The motor drives a machine axis by a toothed belt: pitch L (9.525 mm), 38 mm wide, 14 teeth on this side. Your part carries the belt and two side rims, which are separate rings 1.5 thick with a 35 mm bore.

The shaft end is 24 j6, 50 long from its shoulder, with a key 8 wide and 40 long centred 25 from the shoulder. The key's top stands 15 mm from the axis. At the shoulder the part bears on a collar of 30 mm diameter, and it must press on that collar when an M6 screw in the shaft's end, through a washer, pulls it home. A fixed ring of 110 mm bore surrounds the first 3 mm.

Peak torque is 21 N m both ways, with 1,000 N of belt pull, at up to 4,000 rpm. We need 2,000 a year.

With 14 teeth the pitch diameter is only 42.4 mm, so there is little metal between teeth and key. The groove root is at 36.4 mm diameter and the keyway reaches 15.3 mm from the axis, which leaves 2.9 mm under a tooth gap. That calls for steel, here C45.

The key presses with 21 / 0.012 = 1,750 N on about 32 x 3 mm, or 18 MPa.

The pulley is 51 mm long on a 50 mm shaft end, so the washer pulls on the pulley and never on the shaft. Its heel is 30 mm across, like the collar. The toothed part is 41.5 mm wide for the 38 mm belt, with a seat of 35.04 mm at each end for pressing on the rims.

A stock hob cuts the teeth. They are topped to 41.7 mm, and the tips are rounded to 1.2 mm to clear the roots of the belt's teeth.

The model, in CadQuery:

```python
"""Pulley."""

import math
import cadquery as cq

LEAD = 0.5  # lead-in chamfers
SHAFT_D = 24
KEY_W = 8
HUB_KEYWAY = 3.3
COLLAR_D = 30
TEETH, PULLEY_D, PULLEY_ROOT, TIP_R, ROOT_R = 14, 41.7, 36.4, 1.2, 0.7
MODULE, TOOTH_ANGLE, TOOTH_THINNING = 3, 25, 1.5  # a stock hob cuts the grooves, with 0.2 of play at the belt's flanks
PULLEY_L, PULLEY_FROM, PULLEY_TO, RIM_SEAT = 51, 6, 47.5, 35
RIM_GRIP = 0.04


def polar(radius, angle):
    return radius * math.cos(math.radians(angle)), radius * math.sin(math.radians(angle))


def turned(contour):
    """A round feature, from the contour of its wall as (radius, z)."""
    points = [(0, contour[0][1]), *contour, (0, contour[-1][1])]
    return cq.Workplane("XZ").polyline(points).close().revolve(360, (0, 0), (0, 1))


def shaft_step(diameter, start, end, chamfer=LEAD):
    """One outside diameter of the pulley, entered over a chamfer."""
    way = math.copysign(1, end - start)
    return [(diameter / 2 - chamfer, start), (diameter / 2, start + way * chamfer), (diameter / 2, end)]


TOOTH_SHIFT = (PULLEY_ROOT / MODULE - TEETH) / 2 + 1.25
PULLEY_SEAT = RIM_SEAT + RIM_GRIP
PULLEY_NOSE = shaft_step(PULLEY_SEAT, PULLEY_L, PULLEY_TO)
PULLEY_HEEL = [*shaft_step(COLLAR_D, 0, PULLEY_FROM - 3), *shaft_step(PULLEY_SEAT, PULLEY_FROM - 3, PULLEY_FROM)]
PULLEY_BORE = [
    (SHAFT_D / 2 + LEAD, PULLEY_L),
    (SHAFT_D / 2, PULLEY_L - LEAD),
    (SHAFT_D / 2, LEAD),
    (SHAFT_D / 2 + LEAD, 0),
]


def belt_groove():
    """One groove, with the involute flanks that ISO 5294 allows for hobbed pulleys."""
    involute = lambda a: math.tan(a) - a
    pitch_r, angle = MODULE * TEETH / 2, math.radians(TOOTH_ANGLE)
    base_r = pitch_r * math.cos(angle)
    tooth = (MODULE * (math.pi / 2 + 2 * TOOTH_SHIFT * math.tan(angle)) - TOOTH_THINNING) / (2 * pitch_r)
    half_gap = lambda r: math.degrees(math.pi / TEETH - tooth - involute(angle) + involute(math.acos(min(base_r / r, 1))))
    flank = lambda r, side: polar(r, side * half_gap(r))
    root, middle_r = PULLEY_ROOT / 2, (base_r + pitch_r) / 2
    return (
        cq.Workplane("XY")
        .moveTo(*flank(root, -1))
        .lineTo(*flank(base_r, -1))
        .threePointArc(flank(middle_r, -1), flank(pitch_r, -1))
        .threePointArc((pitch_r, 0), flank(pitch_r, 1))
        .threePointArc(flank(middle_r, 1), flank(base_r, 1))
        .lineTo(*flank(root, 1))
        .threePointArc((root, 0), flank(root, -1))
        .close()
        .val()
    )


def pulley_teeth():
    """The tips are rounded, to clear the roots of the belt's teeth."""
    return (
        cq.Sketch()
        .circle(PULLEY_D / 2)
        .parray(0, 0, 360, TEETH)
        .face(belt_groove(), mode="s")
        .reset()
        .vertices()
        .filter(lambda corner: math.hypot(corner.X, corner.Y) > PULLEY_D / 2 - 0.01)
        .fillet(TIP_R)
        .reset()
        .vertices()
        .filter(lambda corner: math.hypot(corner.X, corner.Y) < PULLEY_ROOT / 2 + 0.01)
        .fillet(ROOT_R)
        .reset()
    )


teeth = (
    cq.Workplane("XY", origin=(0, 0, PULLEY_FROM))
    .placeSketch(pulley_teeth())
    .extrude(PULLEY_TO - PULLEY_FROM)
)
keyway = cq.Workplane("XY").box(SHAFT_D / 2 + HUB_KEYWAY, KEY_W, PULLEY_L, centered=(False, True, False))

result = (
    turned(PULLEY_NOSE + PULLEY_HEEL[::-1])
    .union(teeth)
    .cut(turned(PULLEY_BORE))
    .cut(keyway)
)
```
